- Backs a rubber wiper on the inner end of a gripper's sliding jaw, so that the lip stays pressed to the rails. 600 a year.
- Datum: the rails' front face, at the jaw's mid-height.
- The jaw's end face reaches from 0 to 18 mm ahead of the rails, and 36 mm up and down. Its two M4 threads are 10 mm ahead, 20 mm above and below the middle.
- The wiper is 2 mm thick. It reaches from 0.3 mm past the rails' face to 17 mm ahead, and 35 mm up and down.
- Washers 9 mm across, in the wiper's own holes, set the squeezed thickness to 1.6 mm.
- A fixed cover comes within 7 mm of the jaw's end face. Wiper, backing and 2.2 mm button heads must all fit in that.
- A finger carrier lies flat across the front at 18 mm.
- Wet with coolant; chips.

Two screws alone would pinch the rubber at two spots and let it bulge between them. A flat plate spreads the squeeze along the lip.

Space decides the thickness. With 1 mm of sheet the stack is 1.6 + 1 + 2.2 = 4.8 mm, which leaves 2.2 mm to the cover. The plate is laser-cut from stainless 304, since it sits in coolant, and blackened.

It measures 15 × 68 mm. The edge towards the rails stops 2 mm short of them, so steel never scrapes the ground face and the rubber lip has room to bend. The front edge stays 1 mm behind the carrier, and the ends lie 1 mm inside the wiper's. Its two 4.5 mm holes are smaller than the 9 mm washers, so the plate bears on these and can't crush the rubber further.

The model, in CadQuery:

```python
"""Wiper plate, flat on z = 0. The rails' front face is at x = -120, and ahead of it is -x; y is the height from the jaw's middle."""

import cadquery as cq

BOTH = (1, -1)
CLEAR = {3: 3.4, 4: 4.5, 5: 5.5, 6: 6.6, 8: 9, 10: 11}
RAIL_X = -110
RAIL_THICK = 10
RAIL_FACE = RAIL_X - RAIL_THICK
HEAD_X, HEAD_Z = -138, 36
WIPER_PLATE = 1  # backs the wiper at the head's inner end
WIPER_SCREWS = [(-130, s * 20) for s in BOTH]


def block(x, y, z):
    """A box between two x, two y and two z."""
    size = [abs(b - a) for a, b in (x, y, z)]
    middle = tuple(sum(span) / 2 for span in (x, y, z))
    return cq.Workplane("XY").box(*size).translate(middle)


plate = block((HEAD_X + 1, RAIL_FACE - 2), (2 - HEAD_Z, HEAD_Z - 2), (0, WIPER_PLATE))
screw_holes = cq.Workplane("XY").pushPoints(WIPER_SCREWS).circle(CLEAR[4] / 2).extrude(WIPER_PLATE)

result = plate.cut(screw_holes)
```
